- The cross bar by which staff push a 94 kg cleaning robot.
- It passes through the end of a steel arm, a box tube 80 mm wide, with a 22.25 mm hole through both sides, which holds it at its middle.
- Bought rubber grips for a 22 mm bar go on both ends. Each is 92 mm long, and both hands must fit outside the arm.
- Folded down, the bar lies across the robot, whose body is 540 mm wide. It must not stick out past that with its grips on.
- Load: 250 N by hand in any direction, at worst all of it at one end.
- Indoor use, cleaned with mild detergent. 200 a year.

Grips and hole both call for a 22 mm bar, and welding to a steel arm calls for steel. Plain S235 tube, sawn to length, needs no other work before it is welded and coated.

The length is 486 mm. That leaves 203 mm on each side of the arm, room for a 92 mm grip and a gap for knuckles, and keeps the bar inside the 540 mm body.

The wall follows from one-handed pushing. With 250 N at the very end, the bending moment beside the arm is 250 N x 203 mm = 51 N m. A 22 x 1.5 mm tube has a section modulus of 464 mm³, so the stress is 109 MPa, less than half of the steel's yield. Solid bar would add weight high up for nothing.

The model, in build123d:

```python
"""Handlebar."""

from math import radians, sin, tan
from build123d import *

BAR_D = 22
BAR_WALL = 1.5
BAR_L = 486


def outline(points, plane=Plane.XY):
    """A face through corners (u, v) or (u, v, radius)."""
    corners, spans, edges = [Vector(p[0], p[1]) for p in points], [], []
    for k, (p, here) in enumerate(zip(points, corners)):
        a, b = (corners[k - 1] - here).normalized(), (corners[(k + 1) % len(points)] - here).normalized()
        radius, half = p[2] if len(p) > 2 else 0, radians(a.get_angle(b) / 2)
        spans.append([here + a * radius / tan(half), here + (a + b).normalized() * (radius / sin(half) - radius), here + b * radius / tan(half)] if radius else [here])
    for span, following in zip(spans, spans[1:] + spans[:1]):
        if len(span) > 1:
            edges.append(Edge.make_three_point_arc(*span))
        if (following[0] - span[-1]).length > 1e-4:
            edges.append(Edge.make_line(span[-1], following[0]))
    face = Face(Wire(edges))
    return (face if face.normal_at().Z > 0 else -face).transform_shape(plane.reverse_transform)


def turned(profile, mode=Mode.ADD):
    """Revolves corners (radius, z) about z."""
    revolve(outline(profile, Plane.XZ), Axis.Z, mode=mode)


def rounded(u0, u1, v0, v1, r):
    return [(u0, v0, r), (u1, v0, r), (u1, v1, r), (u0, v1, r)]


with BuildPart() as bar:
    turned(rounded(BAR_D / 2 - BAR_WALL, BAR_D / 2, -BAR_L / 2, BAR_L / 2, 0))

result = bar.part
```
